Two of these a year stand upright on a steel floor plate and carry track rollers that guide a wagon's keel into a wet spray booth. Taking the plate's top as zero height, the keel's flank runs from 50 to 150 mm up and passes 33 from the post's axis; the roller is a bought KR 62 of 62 mm diameter, whose running face starts 2 above its seat and is 27 wide, and whose stud is 50 long, a plain 24 mm shank for the 25 next to the roller and threaded M24 × 1.5 for the last 25. The keel can push the roller sideways with up to 30 kN.

A plain round bar does this job: 50 diameter, 65 high, sawn from S355 and welded down. At 65 the roller runs from 67 to 94 up, wholly on the keel's flank, and the hole is deep enough for the full 50 mm of stud. The post's side stays 8 clear of the keel, while the roller has only 2, so the roller always touches first.

The push acts 80 above the plate and gives 2.4 kNm at the foot. With the threaded hole taken off, the section modulus is 11,600 mm³ and the stress 207 MPa, below the 335 at which S355 yields in this thickness.

The thread is cut right through before welding, while a tap can still pass, and chased after galvanising. Zinc keeps the wash water off.

The stud's plain shank doesn't enter a thread: in a post threaded up to its top, it would stop the roller 25 mm too high. So the top 27 mm of the hole is bored out to 24 H7, after the thread is chased; the stud's end still finds 23 mm of thread below. The bore's wall is left bare, and is greased before the roller goes in.

CAD program (FreeCAD, mm):

```python
"""Roller post."""

import FreeCAD as App
import Part
from FreeCAD import Vector

STUD_D = 24
ROLLER_POST_D = 50
ROLLER_POST_H = 65

post = Part.makeCylinder(ROLLER_POST_D / 2, ROLLER_POST_H)
# The thread lies below the bore; it is drawn at its outer diameter, so the two look like one hole
hole = Part.makeCylinder(STUD_D / 2, ROLLER_POST_H + 2, Vector(0, 0, -1))

result = post.cut(hole)
Part.show(result)
```
